One socket on the feeder cart is for service staff. It guides their plug onto six spring contacts on a circuit board, and the plug must go in one way up only. We can groove the plug to suit; its body is 21.4 x 9.4 mm. Take the middle of the contacts as the datum. They stand in two rows of three at 2.54 mm pitch, the rows running across the cart. The board has two 2.1 mm holes, 7.5 mm to each side and 1 mm above the datum, and is 1.6 mm thick. Parallel to it, 3.5 mm away, is a 1.5 mm steel sheet with a 26.5 x 14.5 mm window for the socket to come through. Between board and sheet there is 15 mm free to each side of the datum, and 10 mm above and below it. The socket is plugged by hand, now and then, at room temperature. Only 150 are needed a year, and there is no money for a mould.

With 150 a year and no mould, this is a PA12 print. The sheet and the board can hold it between them. A 3.3 mm flange fits their 3.5 mm gap and is 29 mm wide, so it cannot pull out through the 26.5 mm window. Two 1.8 mm pegs enter the board's holes and line the socket up with the contacts. They sit 1 mm off centre, so it cannot be fitted upside down. A print can come out 0.2 mm oversize, and a 2 mm peg would then be 2.2 mm and not enter a 2.1 mm hole. A 1.8 mm peg comes out at 2 mm at most and goes in as printed. True to size, it has (2.1 - 1.8) / 2 = 0.15 mm of play a side. Printed 0.2 mm small, it has 0.25 mm, still only a tenth of the contacts' 2.54 mm pitch.

The body is 26 x 14 mm with walls of about 2 mm. It stands 12 mm up from the flange, 10.5 mm of it outside the sheet. The bore is about 22 x 10 mm and flares by 1.2 mm a side at the mouth to catch the plug. An 8.6 x 6 mm opening in the floor lets the contacts through.

A 3 mm wide rib stands 2.5 mm into the bore, 7 mm off centre. It meets the plug's groove one way up and blocks it the other way.

The bore alone doesn't keep the plug in. It is a loose fit, and the spring contacts push the plug back out when the hand lets go. So the body has a 3.5 mm hole through its upper wall, 8 mm off centre on the side away from the rib and 6 mm out from the flange. Printed 0.2 mm small, it still passes a 3 mm pin. A loose 3 mm pin, dropped through it into a matching hole in the plug, then holds the plug on the contacts. The plug's designer is asked for that hole, 3.2 mm wide and 6 mm deep in the upper face, 8 mm off centre and 6 mm from the front end. The play in the two holes lets the plug back off by 0.25 + 0.1 = 0.35 mm, which spring contacts follow. With a pin 20 mm long, about 12 mm stands above the body to pull it out by.

CAD program (build123d, mm):

```python
"""Service socket. The origin is in line with the middle of the contacts, at the flange's outer face; y is up, z points out toward the plug."""

from build123d import *

X = Vector(1, 0, 0)
Z = Vector(0, 0, 1)
SIDES = (-1, 1)
UP = (Align.CENTER, Align.CENTER, Align.MIN)
DOWN = (Align.CENTER, Align.CENTER, Align.MAX)
BRACKET_T = 1.5
SOCKET_H = 14
SERVICE_W = 26
PEG_D = 1.8  # printed 0.2 mm oversize, a peg still enters the board's 2.1 mm hole
PEGS = [(s * 7.5, 1) for s in SIDES]
STANDOFF_L = 5
BOARD_T = 1.6


def span(u, v, mode=Mode.ADD):
    """A rectangle between two pairs of limits."""
    with Locations((sum(u) / 2, sum(v) / 2)):
        Rectangle(abs(u[1] - u[0]), abs(v[1] - v[0]), mode=mode)


def about(width):
    return -width / 2, width / 2


def shroud(width, length):
    """Two pegs set it on the board round 2 x 3 contacts of 2.54 pitch; its flared bore guides the plug onto them."""
    flange, wall, lead, draft = STANDOFF_L - BRACKET_T - 0.2, 2, 1.2, 0.6
    with BuildSketch(mode=Mode.PRIVATE) as body:
        RectangleRounded(width, SOCKET_H, 1)
    extrude(body.sketch, length, taper=draft)
    for grow, depth, taper in ((0, length, draft), (lead, 2 * lead, 45)):
        with BuildSketch(Plane((0, 0, length), X, -Z), mode=Mode.PRIVATE) as bore:
            RectangleRounded(width - 2 * (wall - grow), SOCKET_H - 2 * (wall - grow), 1 + 1.5 * grow)
        extrude(bore.sketch, depth, taper=taper, mode=Mode.SUBTRACT)
    with BuildSketch(mode=Mode.PRIVATE) as floor:
        span(about(width + 3), (-SOCKET_H / 2 - 1.5, SOCKET_H / 2 + 1))
        Rectangle(8.6, 6, mode=Mode.SUBTRACT)
    extrude(floor.sketch, -flange)
    with Locations(*[(*peg, -flange) for peg in PEGS]):
        Cylinder(PEG_D / 2, BOARD_T, align=DOWN)


with BuildPart() as p:
    shroud(SERVICE_W, 12)
    with Locations((-7, 3 - SOCKET_H / 2)):  # this rib lets the plug in one way up only
        Box(3, 3, 10, align=UP)
    with Locations((8, SOCKET_H / 2, 6)):  # a loose 3 mm pin, dropped through the upper wall, holds the plug in
        Cylinder(3.5 / 2, 6, rotation=(90, 0, 0), mode=Mode.SUBTRACT)

result = p.part
```
